We need the adapter between a palletizing robot's last reducer and the customer's gripper. Take the gripper's face as zero, heights upward.

The gripper side is ISO 9409-1-125-6-M10: 160 mm across, an 80 mm centring bore, six M10 on 125 mm and a 10 mm dowel hole on the same circle. The reducer's output face lies at 38 mm. It is 130 mm in diameter, with six M10 threads 19 mm deep on 104 mm and a 12 mm dowel on that circle. The reducer's fixed case, 184 mm across, begins at 47 mm and must not be touched.

The flange turns ±360° with up to 1,500 N m, and carries 180 kg hanging 250 mm below it. Grippers are changed often, in dust and hose water. Fitters need a 6 mm gauge hole in the rim to set the axis's zero. Sixty a year.

Everything here is round and concentric, so I turn it from C45 in two chuckings and drill it in a jig. Steel keeps the M10 threads and the centring bore sound through many gripper changes; blackening gives light protection without upsetting the fits.

A recess 7 mm deep centres the flange on the 130 mm carrier. Its rim ends at 45 mm, which leaves 2 mm under the fixed case.

The reducer's screws must go in from the gripper's side, so their heads sink into 18 mm counterbores, 13 deep. Turned 15° from the gripper's holes, these keep 3 mm of metal to the 80 mm bore, 2 at its chamfer, and about 4 mm to the M10 threads. The grip is 25 mm, so M10 x 40 screws engage by 15.

Friction carries the torque: six screws of class 12.9 at 42 kN, 0.15 and 52 mm give 1,970 N m, above the 1,500 peak. Class 8.8 bears only about 30 kN, and would slip at some 1,400. The dowel only sets the angle. The gripper's threads are 15 mm deep.

The model, in build123d:

```python
"""Tool flange."""

import math
from build123d import *

SHOULDER_OUT, SHOULDER_UP = 300, 720
ARM = 1300
WRIST_OUT = 270
SHOULDER = (-SHOULDER_OUT, SHOULDER_UP)
LEAD_IN = 1
RUN_PLAY = 0.06
PITCH = {3: 0.5, 4: 0.7, 6: 1, 8: 1.25, 10: 1.5, 12: 1.75, 16: 2, 20: 2.5}
TAP_DRILL = {3: 2.5, 4: 3.3, 6: 5, 8: 6.8, 10: 8.5, 12: 10.2, 16: 14, 20: 17.5}
CLEAR = {3: 3.4, 4: 4.5, 6: 6.6, 8: 9, 10: 11, 12: 13.5, 16: 17.5, 20: 22}
POINT = 0.3  # height of a drill's point, in diameters
ZERO_D, ZERO_DEEP = 6, 12  # a reamed hole on each side of a driven joint: a gauge with two pins enters both at the axis's zero
DRUM_R = 250
TABLE_Z = 317
HOUSING_R = 200
DOWEL_D, DOWEL_L = 12, 30
HUB_R = 194
HEAD_R = 152
RING_R = 183
WRIST_R = 107
WRIST_BOTTOM = -55
R4 = dict(step=194, body=184, pilot=120, case_pcd=164, carrier=130, carrier_pcd=104, ratio=66)
FLANGE_H, FLANGE_RECESS, FLANGE_NECK, FLANGE_RING = 45, 7, 144, 186
TOOL_D, TOOL_PCD, TOOL_BORE, TOOL_DOWEL = 160, 125, 80, 10  # ISO 9409-1-125-6-M10


def ring(count, pcd, start=0.0, centre=(0, 0)):
    """Places on a bolt circle."""
    turns = [math.radians(start + 360 * k / count) for k in range(count)]
    return [(centre[0] + pcd / 2 * math.cos(a), centre[1] + pcd / 2 * math.sin(a)) for a in turns]


def polar(r, angle, centre=(0, 0)):
    return ring(1, 2 * r, angle, centre)[0]


def side(y):
    """A plane at y whose sketches are drawn in x and z; its normal points to -y."""
    return Plane((0, y, 0), (1, 0, 0), (0, -1, 0))


def level(z):
    return Plane.XY.offset(z)


def outward(plane, angle, r, height, at=(0, 0)):
    """A plane that touches a round of radius r about the given plane's normal."""
    way = plane.from_local_coords(polar(1, angle)) - plane.origin
    return Plane(plane.from_local_coords((*polar(r, angle, at), height)), plane.z_dir, way)


def figure(*corners):
    """A closed outline. (u, v) is a corner, (u, v, r) a rounded one, [u, v] the middle of an arc."""
    edges, last, via = [], corners[0], None
    for c in (*corners[1:], corners[0]):
        if isinstance(c, list):
            via = c
            continue
        edges.append(Edge.make_three_point_arc(last[:2], tuple(via), c[:2]) if via else Edge.make_line(last[:2], c[:2]))
        last, via = c, None
    face = Face(Wire(edges))
    for c in corners:
        if isinstance(c, tuple) and len(c) == 3:
            face = face.fillet_2d(c[2], [face.vertices().sort_by_distance(c[:2])[0]])
    return face


def turned(plane, *profile, at=(0, 0), mode=Mode.ADD):
    """Revolves a profile of (radius, height) about the plane's normal."""
    seat = plane.location * Pos(*at)
    return revolve(seat * (Plane.XZ * figure(*profile)), Axis(seat.position, plane.z_dir), mode=mode)


def sink(plane, places, *steps, lead=0.0, point=False, up=False):
    """Stepped holes (diameter, depth) against the plane's normal, or along it if up."""
    way, profile, last = 1 if up else -1, [(0, 0)], 0
    for d, depth in steps:
        profile += [(d / 2 + lead, 0), (d / 2, lead)] if lead and not last else [(d / 2, last)]
        profile.append((d / 2, depth))
        last = depth
    profile.append((0, last + POINT * steps[-1][0] * point))
    tool = Solid.revolve(Plane.XZ * figure(*[(r, way * h) for r, h in profile]), 360, Axis.Z)
    add([plane.location * Pos(*p) * tool for p in places], mode=Mode.SUBTRACT)


def tapped(plane, places, size, depth, up=False):
    """Blind threads, drilled three pitches deeper."""
    sink(plane, places, (size, depth), (TAP_DRILL[size], depth + 3 * PITCH[size]), point=True, up=up)


def zero_holes(*planes):
    for plane in planes:
        sink(plane, [(0, 0)], (ZERO_D, ZERO_DEEP), point=True)


FLANGE_BOLTS = ring(6, R4["carrier_pcd"], 15)
TOOL_BOLTS = ring(6, TOOL_PCD, 30)
FLANGE_DOWEL, TOOL_DOWEL_AT = ring(1, R4["carrier_pcd"], 105), [(TOOL_PCD / 2, 0)]
AXIS_4_AT = (-WRIST_OUT, 0)
TABLE_R = 244
ZEROS = dict(
    base=[outward(Plane.XY, 90, DRUM_R - 1, 204)],
    column=[outward(Plane.XY, 90, TABLE_R, TABLE_Z + 12), outward(side(0), 300, HOUSING_R + 1, 96, SHOULDER)],
    arm=[outward(side(0), 300, HUB_R, 136), outward(side(0), 20, HEAD_R, 136, (0, ARM))],
    forearm=[outward(side(0), 20, RING_R, 100)],
    wrist=[outward(Plane.XY, 90, WRIST_R, WRIST_BOTTOM + 14, AXIS_4_AT)],
    flange=[outward(Plane.XY, 90, FLANGE_RING / 2, FLANGE_H - 7.5)],
)

with BuildPart() as p:
    r, neck, rim = TOOL_D / 2, FLANGE_NECK / 2, FLANGE_RING / 2
    turned(Plane.XY, (0, 0), (r - 1, 0), (r, 1), (r, 22), (neck, 22), (neck, 30), (rim - 1, 30), (rim, 31), (rim, FLANGE_H - 1), (rim - 1, FLANGE_H), (0, FLANGE_H))
    sink(level(FLANGE_H), [(0, 0)], (R4["carrier"] + RUN_PLAY, FLANGE_RECESS), (25, FLANGE_H), lead=LEAD_IN)
    sink(Plane.XY, [(0, 0)], (TOOL_BORE, 8), lead=LEAD_IN, up=True)
    sink(Plane.XY, FLANGE_BOLTS, (18, 13), (CLEAR[10], FLANGE_H), up=True)
    tapped(Plane.XY, TOOL_BOLTS, 10, 15, up=True)
    sink(Plane.XY, TOOL_DOWEL_AT, (TOOL_DOWEL, 12), point=True, up=True)
    sink(level(FLANGE_H - FLANGE_RECESS), FLANGE_DOWEL, (DOWEL_D, DOWEL_L / 2), point=True)
    zero_holes(*ZEROS["flange"])

result = p.part
```
